This piece carries a whole robot arm on the side of its frame and shelters the arm's controller board.

- z = 0 is the frame plate's outer face; the arm's first axis runs along z.
- Frame plate: a round seat 107 mm across and 2 deep, six M5 clearance holes on a 97 mm circle, and a 4 mm pin on that circle, standing 5 mm out of the seat.
- Board: 78 mm across, on 15 mm standoffs from the seat; the arm's own leads leave its outer side.
- Arm's first flange: 94 mm outside, mouth at z = 96.5, bore 86 mm and 8.5 deep. Twelve M3 countersunk holes lie 4.3 from its mouth. A notch for a 3 mm pin lies opposite the 4 mm pin.
- Bending 75 N m; twist up to 120 N m.
- Indoors, in view.
- 40 needed a year.

The board sets the inside and the two neighbours set the ends. I turn the foot from thick-walled 6061-T6 tube, which saves boring out a solid bar.

An 87 mm bore leaves 4.5 mm round the board. The base fills the 107 mm seat, and its 10 mm wall holds the M5 threads with 2.5 mm of metal on each side. From z = 18 to 45 it tapers to the arm's 94 mm. The barrel's wall is then 3.5 mm: 75 N m over 21,700 mm³ is 3.5 MPa.

At the arm's end the bore narrows to 74 mm. That gives the spigot, 85.94 mm across and 8 long, a 6 mm wall for twelve radial M3 threads. At peak twist each screw sees 120 / (12 x 0.043) = 233 N. A pressed 3 mm pin in the spigot fixes the arm's zero position.

The part in CadQuery (millimetres):

```python
"""Foot."""

import cadquery as cq

FOOT_TO_SHOULDER = 162.5
EDGE = 0.4  # lead-in on spigots, seats and shaft ends
PLAY = 0.05  # on the diameter of plain pilots and bonded seats
SPIGOT_PLAY = 0.06  # between two links: the radial screws close it with a quarter of their preload, and the rest grips with twice the rated torque
DOWEL = 3
DOWEL_PRESS = 0.02
DOWEL_PLAY = 0.02
FACE_DOWEL = 4
RING = 9  # bright ring between two barrels
RING_WALL = 4
RING_SCREW = 4.3  # radial screws, from the shoulder
SPIGOT = 8

# The large joint
R = 47  # barrel
FRONT = 57  # the barrel's mouth
SCREWS = 12  # round each spigot
SPIGOT_R = R - RING_WALL - SPIGOT_PLAY / 2
PLUG_Z = FRONT + RING  # the next link's shoulder

FOOT_D, FOOT_BORE, FOOT_PCD, FOOT_SUNK, FOOT_BASE, FOOT_CONE = 107, 87, 97, 2, 18, 45
FOOT_LEN = FOOT_TO_SHOULDER - PLUG_Z


def foot_body():
    """z runs from the mounting face to J1's output flange."""
    bore, base, end, neck = FOOT_BORE / 2, FOOT_D / 2 - PLAY / 2, FOOT_LEN + SPIGOT, R - RING_WALL - 6
    section = [
        (bore, EDGE - FOOT_SUNK), (bore + EDGE, -FOOT_SUNK),
        (base - EDGE, -FOOT_SUNK), (base, EDGE - FOOT_SUNK),
        (base, FOOT_BASE), (R, FOOT_CONE),
        (R, FOOT_LEN - EDGE), (R - EDGE, FOOT_LEN),
        (SPIGOT_R, FOOT_LEN),
        (SPIGOT_R, end - EDGE), (SPIGOT_R - EDGE, end),
        (neck + EDGE, end), (neck, end - EDGE),
        (neck, FOOT_LEN - 2), (bore, FOOT_LEN - 8),
    ]
    return cq.Workplane("XZ").polyline(section).close().revolve(360, (0, 0, 0), (0, 1, 0))


def spigot_hole(d):
    """A radial hole through the spigot's wall, along +x."""
    return (
        cq.Workplane("YZ", origin=(SPIGOT_R + 0.3, 0, FOOT_LEN + RING_SCREW))
        .circle(d / 2)
        .extrude(-7)
    )


mounting_face = cq.Workplane("XY", origin=(0, 0, -FOOT_SUNK))

# M5 threads in the mounting face, with their core holes
mount_places = mounting_face.polarArray(FOOT_PCD / 2, 30, 360, 6)
result = (
    foot_body()
    .cut(mount_places.circle(5 / 2).extrude(11))
    .cut(mount_places.circle(4.2 / 2).extrude(12.6))
)

# M3 threads for the radial screws
for k in range(SCREWS):
    result = result.cut(spigot_hole(3).rotate((0, 0, 0), (0, 0, 1), (k + 0.5) * 360 / SCREWS))

# Reamed, so that the pin slips in
dowel_place = mounting_face.center(FOOT_PCD / 2, 0)
result = (
    result
    .cut(dowel_place.circle((FACE_DOWEL + DOWEL_PLAY) / 2).extrude(6))
    .cut(dowel_place.circle((FACE_DOWEL - 0.2) / 2).extrude(6.6))
)

# For the pin that clocks the spigot
result = result.cut(spigot_hole(DOWEL - DOWEL_PRESS).rotate((0, 0, 0), (0, 0, 1), 180))
```
